Water leaving an underwater propeller needs a smooth tail behind the hub, one that turns with it at 2,800 r/min and comes off with hand tools to reach the propeller's nut. Counting z aft, the hub is 60 mm in diameter and ends at z 630, with a 43.96 mm spigot to z 636 and a 3 mm dowel 26 mm off the axis at 0°, standing 4 mm proud; the nut, 21 mm across, and the 12 mm shaft end reach z 642, and the shaft has an M6 thread in its end. A 20 mm cap, the seat for the central M6 screw, lies on the tail's end face at z 675.5 and is held by four M2.5 screws on a 15 mm circle from 20°; the yearly need is 30, for seawater.

Flow sets the outside: a single arc from 60 mm at the hub to 34 mm at the end, rounded there by 2.5 mm but still flat under the cap.

Inside, a 44 mm recess, 6.5 mm deep, centres the cone on the hub's spigot so that it runs true at 2,800 r/min. Behind it a 30 mm bore continues to z 645, which leaves 3 mm beyond the shaft's end. From there only a 6.6 mm hole runs through for the central screw, so removing one screw frees the cone.

A 3.1 mm hole takes the dowel, which turns the cone with the hub and spares the screw. About 1.9 mm of metal remains outside it. Four M2.5 threads, 6 mm deep, hold the cap.

All but the small holes is round about one axis, so it is turned from 6061-T6 bar, then anodised and painted. The recess, the face that meets the hub and all holes are masked from the paint: a coat of 0.05 mm would take 0.1 mm off the recess's diameter, which has only 0.04 mm of play on the spigot.

The part in build123d (millimetres):

```python
"""Hub cone."""

import math
from build123d import *

def circle_of(count, radius, start=0.0):
    """Places evenly spaced on a circle."""
    turns = [math.radians(start + 360 * k / count) for k in range(count)]
    return [(radius * math.cos(t), radius * math.sin(t)) for t in turns]


EDGE = 0.5
PITCH = {2.5: 0.45, 3: 0.5, 4: 0.7, 5: 0.8, 6: 1, 8: 1.25, 10: 1.5, 12: 1.75, 20: 2.5}
CLEARANCE = {2.5: 2.9, 3: 3.4, 4: 4.5, 5: 5.5, 6: 6.6, 8: 9}
PROP_HUB_D = 60
PROP_HUB_Z = (596, 630)
PROP_SPIGOT = (44, 636)
PROP_RECESS = (30, 624)
CONE_PROFILE, CONE_END_R, CONE_ROOM_Z = ((PROP_HUB_D / 2, PROP_HUB_Z[1]), (24.2, 658), (17, 675.5)), 2.5, 645
CONE_DOWEL = circle_of(1, 26)
CONE_SCREWS = circle_of(4, 7.5, 20)
CENTRE = [(0, 0)]


def disc(d, z0, z1, at=CENTRE, mode=Mode.ADD):
    with Locations(*[(x, y, (z0 + z1) / 2) for x, y in at]):
        Cylinder(d / 2, abs(z1 - z0), mode=mode)


def bore(d, z0, z1, at=CENTRE):
    disc(d, z0, z1, at, Mode.SUBTRACT)


def tap_drill(m, pitch=None):
    return {2.5: 2.05, 8: 6.8}.get(m, m - (pitch or PITCH[m]))


def tapped(m, face, depth, at=CENTRE):
    """Blind threads from the face at that z; depth is negative downward. The drill goes two pitches further."""
    bore(m, face, face + depth, at)
    bore(tap_drill(m), face + depth, face + depth + math.copysign(2 * PITCH[m], depth), at)


def break_rims(part, size, *rims):
    """Chamfers the circular edges about z that are given as (diameter, z)."""
    circles = [e for e in part.edges().filter_by(GeomType.CIRCLE) if math.hypot(e.arc_center.X, e.arc_center.Y) < 1e-4]
    chamfer([e for e in circles if any(abs(2 * e.radius - d) < 0.15 and abs(e.arc_center.Z - z) < 1e-3 for d, z in rims)], size)


base, end = CONE_PROFILE[0][1], CONE_PROFILE[2][1]
with BuildPart() as cone:
    with BuildSketch(Plane.XZ) as section:
        with BuildLine():
            ThreePointArc(*CONE_PROFILE)
            Polyline(CONE_PROFILE[2], (0, end), (0, base), CONE_PROFILE[0])
        make_face()
        fillet(section.vertices().group_by(Axis.Y)[-1].sort_by(Axis.X)[-1], CONE_END_R)
    revolve(axis=Axis.Z)
    bore(PROP_SPIGOT[0], base, PROP_SPIGOT[1] + 0.5)
    bore(PROP_RECESS[0], base, CONE_ROOM_Z)
    bore(CLEARANCE[6], base, end)
    break_rims(cone, EDGE, (PROP_SPIGOT[0], base))
    tapped(2.5, end, -6, CONE_SCREWS)
    bore(3.1, base, base + 5, CONE_DOWEL)

result = cone.part
```
